This screw sets the mower's cutting height. The owner's dial turns it through 300°, and a nut below must rise 40 mm, clockwise seen from above.

Datum: the underside of the 2 mm steel yoke in which the screw hangs, z up. The yoke's hole is 12.4 mm. The nut, in acetal, has a 62.6 mm bore and five conical studs, 60° apart with one place left out, 3.3 mm across at their tips at 28.8 mm radius and widening 30° a side. Their axes travel from z = -49.2 to -9.2. The screw must start in one angular position only. The cutter motor comes up to z = -59.

The dial drops on from above, its socket reaching from z = 6 to 25, and must fit one way only. At the middle of its turn, with the studs at z = -29.2, the socket's flat lies 125° clockwise, seen from above, from the place without a stud. Expect 1 N·m by hand, 17 N hanging, and 320 N in a parcel drop. It stays damp for months, and its fit must not change. 20,000 a year.

Forty millimetres in 300° makes a lead of 48 mm. Studs 60° apart then ask for six grooves, 8 mm apart along the axis. Their flanks lean 30° to match the studs. The thread is 51 mm long, which covers the travel and the studs' own width.

PBT-GF30 is used because it hardly swells in the damp, so the play in the grooves stays. Four slides in the mould form the thread. The drum is hollow, with about 2 mm under the roots, to keep the wall even. A conical lump blocks one groove near its foot: it passes only where the nut has no stud.

A 12 mm journal goes through the yoke, and a push-on clip above carries the load. The journal sees 320 / 100 = 3 MPa in a drop; the clip's bite in plastic is less certain and needs a test.

Above it a 10.6 mm stem with one flat takes the dial. At 1 N·m its shear is about 7 MPa, greatest in the middle of the flat.

The part in FreeCAD (millimetres):

```python
"""Height screw. Heights run up from the lawn: the brief's datum, the yoke's underside, lies at z = 197.2. Only STUD_Z counts from the blades, which at the middle of their travel are CUT_HEIGHT above the lawn."""

import math
import FreeCAD as App
import Part
from FreeCAD import Vector

CUT_HEIGHT = 40
LEAD, STARTS = 48, 6  # height screw
WALL = 3
STUD_Z = 128
SCREW_FOOT, SCREW_TOP, SCREW_ROOT, SCREW_CREST, SCREW_JOURNAL = 143, 197, 28.4, 31, 12
DRIVE_D, DRIVE_FLAT, DRIVE_FOOT, DRIVE_TOP, NO_STUD = 10.6, 3.5, 202.5, 219, 180
DIAL_POSE = 55
SLIP = 0.6
Z = Vector(0, 0, 1)


def lean(draft, height):
    return math.tan(math.radians(draft)) * abs(height)


def peg(d, z0, z1, draft=1.0):
    """A drafted boss or hole, d across at z0, that narrows toward z1."""
    return Part.makeCone(d / 2, d / 2 - lean(draft, z1 - z0), z1 - z0, Vector(0, 0, z0))


def polar(r, a):
    return Vector(r * math.cos(math.radians(a)), r * math.sin(math.radians(a)), 0)


def thread_section():
    """The screw seen from its end: each start has a crest, a root and two flanks of 30 degrees."""
    degrees, edges = 360 / LEAD, []
    crest, flank = 0.8 * degrees, lean(30, SCREW_CREST - SCREW_ROOT) * degrees
    corners = [(SCREW_CREST, -crest), (SCREW_CREST, crest), (SCREW_ROOT, crest + flank), (SCREW_ROOT, 360 / STARTS - crest - flank), (SCREW_CREST, 360 / STARTS - crest)]
    for k in range(STARTS):
        turn = 360 * k / STARTS
        for (r0, a0), (r1, a1) in zip(corners, corners[1:]):
            points = [polar(r, a + turn) for r, a in ((r0, a0), ((r0 + r1) / 2, (a0 + a1) / 2), (r1, a1))]
            edges.append(Part.Arc(*points).toShape())
    return Part.Wire(edges)


def twisted(profile, length):
    """The profile swept up the z axis, turning once per LEAD."""
    spine = Part.Wire([Part.makeLine(Vector(0, 0, 0), Vector(0, 0, length))])
    helix = Part.Wire(Part.makeHelix(LEAD, length, 1).Edges)
    sweep = Part.BRepOffsetAPI.MakePipeShell(spine)
    sweep.setAuxiliarySpine(helix, True, 0)
    sweep.add(profile)
    sweep.build()
    sweep.makeSolid()
    return sweep.shape()


def top_edges(shape, z):
    return [e for e in shape.Edges if e.CenterOfMass.z > z - 0.1]


def dial_drive(top, play):
    """The round stem with one flat by which the dial turns the height screw."""
    stem = peg(DRIVE_D + 2 * play, DRIVE_FOOT, top, SLIP)
    flat = DRIVE_FLAT + play
    corners = [(flat, DRIVE_FOOT), (flat + 10, DRIVE_FOOT), (flat + 10, top), (flat - lean(SLIP, top - DRIVE_FOOT), top)]
    points = [Vector(x, -10, z) for x, z in corners]
    return stem.cut(Part.Face(Part.makePolygon(points + points[:1])).extrude(Vector(0, 20, 0)))


plate, length = SCREW_TOP - WALL, LEAD + 3
phase = 360 * (SCREW_FOOT - CUT_HEIGHT - STUD_Z) / LEAD + 180 / STARTS
screw = twisted(thread_section(), length)
screw.rotate(Vector(0, 0, 0), Z, phase)
screw.translate(Vector(0, 0, SCREW_FOOT))
screw = screw.fuse(peg(2 * SCREW_ROOT - 0.4, SCREW_FOOT + length, SCREW_TOP))
screw = screw.cut(peg(2 * SCREW_ROOT - 3.4, SCREW_FOOT, plate, SLIP))

pip = SCREW_FOOT + 3.5
turn = App.Rotation(Z, NO_STUD + 360 * (pip - CUT_HEIGHT - STUD_Z) / LEAD) * App.Rotation(Vector(0, 1, 0), 90)
stop = peg(6, SCREW_ROOT - 0.5, SCREW_CREST - 0.3, 30)
screw = screw.fuse(stop.transformed(App.Placement(Vector(0, 0, pip), turn).toMatrix()))

journal = Part.makeCylinder(SCREW_JOURNAL / 2, DRIVE_FOOT - SCREW_TOP, Vector(0, 0, SCREW_TOP))
screw = screw.fuse(journal.makeChamfer(0.5, top_edges(journal, DRIVE_FOOT)))

drive = dial_drive(DRIVE_TOP, 0)
drive = drive.makeChamfer(0.8, top_edges(drive, DRIVE_TOP))
screw = screw.fuse(drive.rotated(Vector(0, 0, 0), Z, DIAL_POSE))
screw = screw.cut(peg(4, plate, DRIVE_TOP - 2.5, SLIP))

result = screw.removeSplitter()
Part.show(result)
```
